Cables cross a robot's elbow through the middle of a hollow, grease-filled reducer, and this pipe keeps the two apart; one goes into each of 100 robots a year. It is fixed to the reducer's output face, which has four M5 threads on a 76 mm circle inside a 98 mm opening, and runs back through a 55.1 mm bore and then through a 60 mm sleeve that spins at up to 18 turns a second, to a shaft seal for 55 mm that lies 100 to 108 mm from the face and turns round the pipe at up to 175°/s. The harness inside twists by 140° either way and must not chafe.

The pipe has to be a seal seat, a guard and a smooth channel in one. It is turned from hollow C45 bar. Turning leaves a fine spiral that can carry grease past the lip, so the seat, from 98 to 107 mm from the face, must then be plunge-ground to Ra 0.2 to 0.8 µm. The rubbing speed is only π × 55 mm × 175/360 = 84 mm/s, so the seat isn't hardened.

The outside is 55 mm along its whole length, as bore and seal ask, and runs 2.5 mm clear of the spinning sleeve. A 3.5 mm wall leaves 48 mm for the cables. The pipe reaches 112 mm from the face, 4 mm past the seal, and its last 5 mm taper to 51 mm, which is 22° a side, to lead it through the lip. A 2 mm taper to 53.4 mm would be too little: a free lip can be narrower, and the pipe's end would then cut it or fold it back. A 55 mm seat needs a lead-in from 51 mm, at no more than 25° a side. The taper begins 1 mm inside the seal's back, but the lip is on the grease side, about 102 mm from the face, and runs well clear of it.

The flange is 92 mm across and 6 mm thick, with four 5.5 mm holes; it drops into the 98 mm opening with 3 mm all round. Liquid gasket under it stops the grease that creeps through the 0.05 mm gap between pipe and bore. The bore's edge is bevelled 3 mm at the flange and rounded 1 mm at the far end, where the twisting harness would otherwise rub on a sharp corner. The taper leaves only 1.5 mm of wall at the far end, so a 1.5 mm bevel there would end the pipe in a knife edge; the rounding leaves 0.5 mm of flat.

The part in build123d (millimetres):

```python
"""J3 cable pipe."""

import math
from collections import namedtuple
from build123d import *

LEAD_IN = 0.6
CLEAR = {3: 3.4, 4: 4.5, 5: 5.5, 6: 6.6, 8: 9, 10: 11, 12: 13.5, 16: 17.5, 20: 22}
POINT = math.tan(math.radians(20))  # a 140 degree drill point


def polar(r, angle, centre=(0, 0)):
    return centre[0] + r * math.cos(math.radians(angle)), centre[1] + r * math.sin(math.radians(angle))


def ring(pcd, n, start=None):
    return [polar(pcd / 2, (180 / n if start is None else start) + 360 * k / n) for k in range(n)]


def rect(u0, u1, v0, v1):
    return [(u0, v0), (u1, v0), (u1, v1), (u0, v1)]


def level(z):
    """Sketch plane with (x, y)."""
    return Plane.XY.offset(z)


def over(plane):
    return Plane(plane.origin, plane.x_dir, -plane.z_dir)


def axis(at, way):
    return Plane(Vector(at), z_dir=way)


def on(plane, points):
    return [plane.from_local_coords((p[0], p[1], 0)) for p in points]


def closed(arcs):
    """A face from corners, each one point or the three of an arc, joined by lines."""
    edges = []
    for arc, after in zip(arcs, arcs[1:] + arcs[:1]):
        if len(arc) == 3:
            edges.append(Edge.make_three_point_arc(*arc))
        if (Vector(arc[-1]) - Vector(after[0])).length > 1e-6:
            edges.append(Edge.make_line(arc[-1], after[0]))
    return Face(Wire(edges))


def outline(points, r=0):
    """A polygon with corners of radius r; a third number gives a corner its own."""
    arcs = []
    for before, here, after in zip(points[-1:] + points, points, points[1:] + points[:1]):
        p, radius = Vector(here[:2]), here[2] if len(here) > 2 else r
        if radius:
            a, b = (Vector(before[:2]) - p).normalized(), (Vector(after[:2]) - p).normalized()
            half = math.acos(a.dot(b)) / 2
            run = radius / math.tan(half)
            arcs.append((p + a * run, p + (a + b).normalized() * (radius / math.sin(half) - radius), p + b * run))
        else:
            arcs.append((p,))
    return closed(arcs)


def belt(circles, less=0):
    """The outline that runs anticlockwise round circles (u, v, radius); a negative radius is a hollow."""
    circles, ways, arcs = [(u, v, r - less) for u, v, r in circles], [], []
    for a, b in zip(circles, circles[1:] + circles[:1]):
        ways.append(math.degrees(math.atan2(b[1] - a[1], b[0] - a[0]) - math.acos((a[2] - b[2]) / math.dist(a[:2], b[:2]))))
    for c, first, last in zip(circles, ways[-1:] + ways, ways):
        turn = (last - first) % 360 - 360 * (c[2] < 0)
        arcs.append([polar(c[2], first + turn * t, c) for t in (0, 0.5, 1)])
    return closed(arcs)


CUT = Mode.SUBTRACT


def spin(plane, profile, mode=Mode.ADD):
    """Revolves (radius, height) points about the plane's normal."""
    revolve(plane * (Plane.XZ * outline(profile)), Axis(plane.origin, plane.z_dir), mode=mode)


Cut = namedtuple("Cut", "kind way at d depth above core pitch", defaults=(0, 0, 0))


def drilled(plane, at, d, depth):
    return Cut("drill", plane.z_dir, on(plane, at), d, depth + 1)


def tap_drill(cut):
    """Diameter and depth of the hole under a thread."""
    return round(cut.d - cut.pitch + 0.001, 1), cut.depth + 2 * cut.pitch


def cutter_shapes(cut):
    r, deep, plane = cut.d / 2, -cut.depth, axis(cut.at[0], cut.way)
    if cut.kind in ("flat", "slot"):
        flat = [tuple(plane.to_local_coords(p))[:2] for p in cut.at]
        sketch = outline(flat, r) if cut.kind == "flat" else belt([(*p, r) for p in flat])
        return [Solid.extrude(plane.offset(deep) * sketch, cut.way * (cut.depth + cut.above + 0.5))]
    top = cut.above + 0.5 * bool(cut.above)
    profile = [(0, top), (r, top), (r, deep), (0, deep)]
    if cut.kind == "drill":
        profile[-1] = (0, deep - r * POINT)
    elif cut.kind == "ream":
        profile[-1:] = [(r - 0.1, deep), (r - 0.1, deep - 1), (0, deep - 1 - (r - 0.1) * POINT)]
    elif cut.kind == "tap":
        d, depth = tap_drill(cut)
        profile[-1:] = [(d / 2, deep), (d / 2, -depth), (0, -depth - d / 2 * POINT)]
    elif cut.kind == "bore":
        profile[1:2] = [(r + LEAD_IN, 0), (r, -LEAD_IN)]
    elif cut.kind in ("back", "bite"):  # a disc cutter works behind a flange, all round it or at some places
        profile = rect(cut.core / 2, r, 0, cut.above)
    tool = Solid.revolve(Plane.XZ * outline(profile), 360, Axis.Z)
    return [axis(p, cut.way).location * tool for p in cut.at]


def machine(cuts):
    for cut in cuts:
        add(cutter_shapes(cut), mode=CUT)


Pipe = namedtuple("Pipe", "d bore length flange pcd")
J3_PIPE = Pipe(55, 48, 112, 92, 76)
PIPE_FLANGE = 6


def pipe_profile(pipe):
    r, b = pipe.d / 2, pipe.bore / 2
    # The end tapers by 4 mm in diameter to open the seal's lip; the bore's rounding leaves 0.5 mm of flat there
    return ([(pipe.flange / 2, -PIPE_FLANGE), (pipe.flange / 2, 0), (r, 0), (r, pipe.length - 5), (r - 2, pipe.length)],
            [(b + 3, -PIPE_FLANGE), (b, 3 - PIPE_FLANGE), (b, pipe.length, 1)])


def pipe_cuts(pipe):
    return [drilled(over(level(-PIPE_FLANGE)), ring(pipe.pcd, 4), CLEAR[5], PIPE_FLANGE)]


def turned(outside, inside=None):
    """A lathe piece along z from its outer and inner (radius, z) profiles, both with z rising."""
    spin(Plane.XY, outside + (inside or [(0, outside[0][1]), (0, outside[-1][1])])[::-1])


with BuildPart() as p:
    turned(*pipe_profile(J3_PIPE))
    machine(pipe_cuts(J3_PIPE))

result = p.part
```
